This cross wall carries an RF matching network, built on the bench and slid into its case from the rear. Axes: x from output side, y from front, z from underside.

Case: sides at x = 5 and 173 (M4 screws at y = 424, z = 140, 250, 360, 470); top at z = 498 (M4 at x = 38, 140, y = 424), its side flanges down to z = 482; shelf ending at y = 415 (M3 at x = 59, 119, z = 162); rear panel at y = 478.

At x = 76, z = 220 and 422: frame 56 motors behind (pilot 38.1, M4 on 47.14 square); capacitors of 1.65 and 1.35 kg in front, on M4 posts 68 mm square. Potentiometers, 9 mm bush, at x = 118.

Fan behind, (86, 327): bore 88, M4 on 82.5 square. Exhaust leaves below z = 126.

Cables: 25 mm holes at x = 31, 147, y = 453; bars, M3, same x, z = 149.5, 290.5, 309.5, 450.5.

The lower posts return 40 A. 300 yearly.

Everything that must line up, motors, potentiometers and capacitor posts, is located by holes cut in one sheet. It is 2 mm aluminium 5052-H32, laser-cut and bent, with a conversion coat so that the 40 A can pass from the posts into the case.

Side flanges 18 mm deep turn rearwards and take the side walls' screws in clinched nuts. They stop at z = 480, 2 mm below the top's flanges. Another flange meets the top. The motor and fan nuts sit on the front face, so both units unscrew from behind.

At the bottom the sheet turns back as a long foot, which ends 2 mm from the rear panel. It parts the fan's intake from the exhaust; without it the fan would draw warm air back in. The cables pass through its two 25 mm holes.

Over the fan's bore the sheet is cut into 6 mm slots instead of one 88 mm hole, so it still screens the motors from the RF room.

The model, in build123d:

```python
"""Drive wall. Its origin lies at x = 89, y = 415, z = 126 of the case; x runs as in the case, y points up and z to the front."""

from math import sqrt
from build123d import *

EAST, WEST, AFT, FORE, UP, DOWN = (1, 0, 0), (-1, 0, 0), (0, 1, 0), (0, -1, 0), (0, 0, 1), (0, 0, -1)
CUT, FLIP = Mode.SUBTRACT, Rot(180, 0, 0)
W, L, H = 175, 480, 500
T, THIN, PLATE_T = 2, 1.5, 5
INSIDE = W - T - PLATE_T
MID = PLATE_T + INSIDE / 2
FLANGE, EDGE = 18, 9
ROW_Y, ROW_Z = (75, 185, 295, 405), (30, 140, 250, 360, 470)
END_SCREW_X = (MID - 51, MID + 51)
SHELF_Z = 171
WALL_Y, WALL_Z = 415, 126
CLEAR = {2: 2.4, 2.5: 2.9, 3: 3.4, 4: 4.5, 5: 5.5, 6: 6.6}
NUT_HOLE = 5.4
GROMMET_D = 25
HANDLE_T = 3.5
HANDLE_PITCH = (102, 59)
HANDLE_Y, HANDLE_X, HANDLE_Z = (70, 350), 121, 372
INPUT_X = 44
DRIVE_X, LOAD_Z, TUNE_Z = 76, 220, 422
POST_L = 75
POST_PITCH = 68
COMB_T = 12
COIL_X = PLATE_T + POST_L + COMB_T / 2
COIL_Z = 327
MODULE = 1
PINION_TEETH = 34
WHEEL_TEETH = 50
MOTOR_PITCH = 47.14
MOTOR_PILOT = 38.1
POT_BUSH = 9
FAN_PITCH = 82.5
FAN_BORE = 88.2
GRILLE_SLOT = 6
GRILLE_ROWS = range(-40, 41, 8)
SHIELD_PITCH = 45
LONG_BAR = 141
RIB_Y = 266


def sites(way, points):
    """Places whose z axis points the given way."""
    return [Plane(p, (0, way[0], 0) if way[0] else EAST, way).location for p in points]


def site(way, *point):
    return sites(way, [point])[0]


def on_panel(*points):
    return sites(FORE, [(x, 0, z) for x, z in points])


def grid(places, dx, dy, nx=2, ny=2):
    return [p * q for p in places for q in GridLocations(dx, dy, nx, ny).local_locations]


def pair(places, dx):
    return grid(places, dx, 0, 2, 1)


def lift(places, by):
    return [p * Pos(0, 0, by) for p in places]


def behind(places, by):
    return [p * Pos(0, 0, -by) * FLIP for p in places]


WALL = site(FORE, MID, WALL_Y, WALL_Z)
LID_HANDLES = sites(EAST, [(W, y, HANDLE_Z) for y in HANDLE_Y])
TOP_HANDLES = [Pos(HANDLE_X, y, H) * Rot(0, 0, 90) for y in HANDLE_Y]
BREAKER_BAY, SPARE, BIAS_SEAT = on_panel((44, 46), (151, 224), (133, 364))
DRIVES = sites(FORE, [(DRIVE_X, WALL_Y, z) for z in (LOAD_Z, TUNE_Z)])
POT_SEATS = [p * Pos(MODULE * (PINION_TEETH + WHEEL_TEETH) / 2, 0) for p in DRIVES]
POSTS = grid(DRIVES, POST_PITCH, POST_PITCH)
FAN_SEAT = site(FORE, COIL_X, WALL_Y, COIL_Z)
TRUNK_X, TRUNK_Y = (31, 147), 453
WALL_GROMMETS = sites(UP, [(x, TRUNK_Y, WALL_Z + T) for x in TRUNK_X])
WALL_BARS = [Plane((x, WALL_Y, z), UP, FORE).location for x in TRUNK_X for z in (220, 380)]
SEAMS = {"front": [(EDGE, z) for z in ROW_Z], "rear": [(L - EDGE, z) for z in ROW_Z],
         "top": [(y, H - EDGE) for y in ROW_Y], "bottom": [(y, EDGE) for y in ROW_Y],
         "shelf": [(y, SHELF_Z - EDGE) for y in ROW_Y], "wall": [(WALL_Y + EDGE, z) for z in ROW_Z[1:]]}
LID_TO = {k: sites(EAST, [(W, *p) for p in row]) for k, row in SEAMS.items()}
LID_TO["striker"] = grid([site(EAST, W, 99, 106)], 46, 60)
LID_TO["rib"] = sites(EAST, [(W, RIB_Y + EDGE, z) for z in ROW_Z[2:4]])
PLATE_TO = {k: sites(WEST, [(0, *p) for p in row if p != (ROW_Y[1], H - EDGE)]) for k, row in SEAMS.items()}
TOP_TO = {k: sites(UP, [(x, SEAMS[k][0][0], H) for x in END_SCREW_X]) for k in ("front", "wall", "rear")}
BOTTOM_TO = {k: sites(DOWN, [(x, SEAMS[k][0][0], 0) for x in END_SCREW_X]) for k in ("front", "rear")}
LID_HANDLE_SCREWS, TOP_HANDLE_SCREWS = (lift(grid(h, *HANDLE_PITCH), HANDLE_T) for h in (LID_HANDLES, TOP_HANDLES))
SHIELD_SCREWS = pair([BIAS_SEAT], SHIELD_PITCH)
THUMB_SCREWS = lift(on_panel((INPUT_X, 226), (80, 209), (80, 185)), T)
FIXING_POINTS = grid(on_panel((MID, 332)), 70, 72, 3, 3)
NUTS = {k: behind(LID_TO[k] + TOP_TO.get(k, []) + BOTTOM_TO.get(k, []), 2 * T) + behind(PLATE_TO.get(k, []), PLATE_T + T) for k in LID_TO}
NUTS["front"] += behind(FIXING_POINTS, T) + behind(THUMB_SCREWS, 2 * T)
NUTS["top"] += behind(TOP_HANDLE_SCREWS, HANDLE_T + T)
NUTS["lid"], NUTS["shield"] = behind(LID_HANDLE_SCREWS, HANDLE_T + T), behind(SHIELD_SCREWS, T + THIN)
MOTOR_NUTS, FAN_NUTS = grid(DRIVES, MOTOR_PITCH, MOTOR_PITCH), grid([FAN_SEAT], FAN_PITCH, FAN_PITCH)
NUTS["wall"] += MOTOR_NUTS + FAN_NUTS
SHELF_SCREWS = pair([site(AFT, MID, WALL_Y + T, SHELF_Z - EDGE)], 60)
WALL_BAR_SCREWS = pair(WALL_BARS, LONG_BAR)


def at(frame, places):
    """Places of the product, seen from the piece that stands at frame."""
    return Locations(*[frame.inverse() * p for p in places])


def drill(frame, places, d, reach=6):
    with at(frame, places):
        Hole(d / 2, reach)


def folded(plane, points, width, t=T):
    """Sheet along a middle line, bent at an inside radius of one thickness."""
    with BuildSketch(plane) as section:
        with BuildLine():
            FilletPolyline(*points, radius=1.5 * t)
        trace(line_width=t)
    extrude(section.sketch, width / 2, both=True)


def channel(plane, across, leg, width, t=T):
    """A U with its outer face on z = 0."""
    side = (across - t) / 2
    folded(plane, [(-side, -leg), (-side, -t / 2), (side, -t / 2), (side, -leg)], width, t)


with BuildPart() as wall:
    tall, sides = H - T - WALL_Z, H - FLANGE - 3 * T - WALL_Z
    folded(Plane.YZ, [(T / 2, WALL_Y + 2 * T - L), (T / 2, -T / 2), (tall - T / 2, -T / 2), (tall - T / 2, -FLANGE)], INSIDE - 4 * T)
    channel(Plane.XZ.offset(-2 * T - sides / 2), INSIDE, FLANGE, sides)
    with BuildSketch(Plane(WALL.inverse() * FAN_SEAT)):
        for y in GRILLE_ROWS:
            length = round(sqrt((FAN_BORE / 2) ** 2 - y ** 2)) - T
            with Locations((0, y)), GridLocations(length + 2 * T, 0, 2, 1):
                SlotOverall(length, GRILLE_SLOT)
    extrude(amount=T, both=True, mode=CUT)
    drill(WALL, NUTS["wall"], NUT_HOLE)
    drill(WALL, DRIVES, MOTOR_PILOT + 0.3)
    drill(WALL, POT_SEATS, POT_BUSH + 0.2)
    drill(WALL, SHELF_SCREWS + WALL_BAR_SCREWS, CLEAR[3])
    drill(WALL, POSTS, CLEAR[4])
    drill(WALL, WALL_GROMMETS, GROMMET_D)

result = wall.part
```
